The middle of a chromed pull bar needs a comfortable, rounded grip that is fitted by hand from above and stays on.

The bar is an inverted channel, 9.6 mm wide outside, with 2 mm outer corner radii. Above the shelf it stands on, its top is at 9.5 mm and its lower edges at 4.5 mm. Just ahead of it runs a low plastic sill. A notch in the sill leaves 11.2 mm of width for you, down to 1.5 mm above the shelf; stay inside that.

Fingers pull the bar forward with up to 150 N, partly through your piece, which then only has to press on the bar. Surroundings: indoor air up to about 65 °C, next to a mains inlet, so a flame-retardant grade is required. One per unit, 100,000 units a year.

Pushed on from above and staying put means a snap fit, so I mould a U-shaped clip in PC-ABS V0. It is tough enough to spring and comes out of the mould ready to fit.

The clip is 10.6 mm wide, which leaves 0.3 mm a side in the notch, and its feet end at 1.7 mm. The legs are 1.7 mm thick and the roof 1.5 mm. The top outer edges are rounded to 1.2 mm for the fingers.

Each leg has a 0.4 mm barb that hooks under the bar's lower edge with 0.3 mm of play; a slope below it spreads the legs. From roof to barb the leg is only 5.3 mm long, so under a rigid roof fitting would strain it by 1.5 x 1.7 x 0.4 / 5.3² = 3.6%, more than the 2.5% or so that PC-ABS takes once. But the roof, 4.8 mm from its middle to each leg, bends too. Leg and roof share the 0.4 mm as 5.3³ / (3 x 1.7³) = 10 to 5.3² x 4.8 / 1.5³ = 40, which leaves 3.6 x 10 / 50 = 0.7% in the leg and 0.7 x (1.7 / 1.5)² = 0.9% in the roof. That is acceptable for a single fitting. The inner corners and the push of the hand add to it, so the barb goes no deeper, and first mouldings must prove it.

The mould parts across the clip's middle, with 0.6° of taper to each end, so the barbs draw straight without slides.

The part in FreeCAD (millimetres):

```python
"""Handle clip."""

import math

import FreeCAD as App
import Part
from FreeCAD import Vector

HANDLE_H = 11
WALL = 1.5
BAR_W = 9.6
BAR_H = 5
BAR_Y = 6.5
BAR_TOP = HANDLE_H - WALL
CLIP_W, CLIP_FOOT, CLIP_BARB = 10.6, 1.7, 0.4
TAPER = 0.6

inner, outer, catch = BAR_W / 2, BAR_Y, BAR_TOP - BAR_H - 0.3
half = [(outer, HANDLE_H), (outer, CLIP_FOOT), (inner + 0.3, CLIP_FOOT), (inner - CLIP_BARB, catch - 0.5), (inner - CLIP_BARB, catch), (inner, catch), (inner, BAR_TOP)]
points = [(-y, z) for y, z in half] + [(y, z) for y, z in reversed(half)]

# the square corners at these heights are rounded
radii = {HANDLE_H: 1.2, BAR_TOP: 0.6}
corners = []
for i, (y, z) in enumerate(points):
    r = radii.get(z, 0)
    corner = Vector(0, y, z)
    back = (Vector(0, *points[i - 1]) - corner).normalize()
    ahead = (Vector(0, *points[(i + 1) % len(points)]) - corner).normalize()
    middle = corner + (back + ahead) * (r * (1 - math.sqrt(0.5)))
    corners.append((r, corner + back * r, middle, corner + ahead * r))

edges = []
for i, (r, start, middle, end) in enumerate(corners):
    if r:
        edges.append(Part.Arc(start, middle, end).toShape())
    following = corners[(i + 1) % len(corners)][1]
    edges.append(Part.LineSegment(end, following).toShape())
section = Part.Wire(edges)

# the section narrows from the middle towards both ends
inset = CLIP_W / 2 * math.tan(math.radians(TAPER))
end_face = Part.Face(section).makeOffset2D(-inset, join=2)
end_section = end_face.translated(Vector(CLIP_W / 2, 0, 0)).Wires[0]
side = Part.makeLoft([section, end_section], True)
clip = side.fuse(side.mirror(Vector(0, 0, 0), Vector(1, 0, 0)))

result = clip
Part.show(result)
```
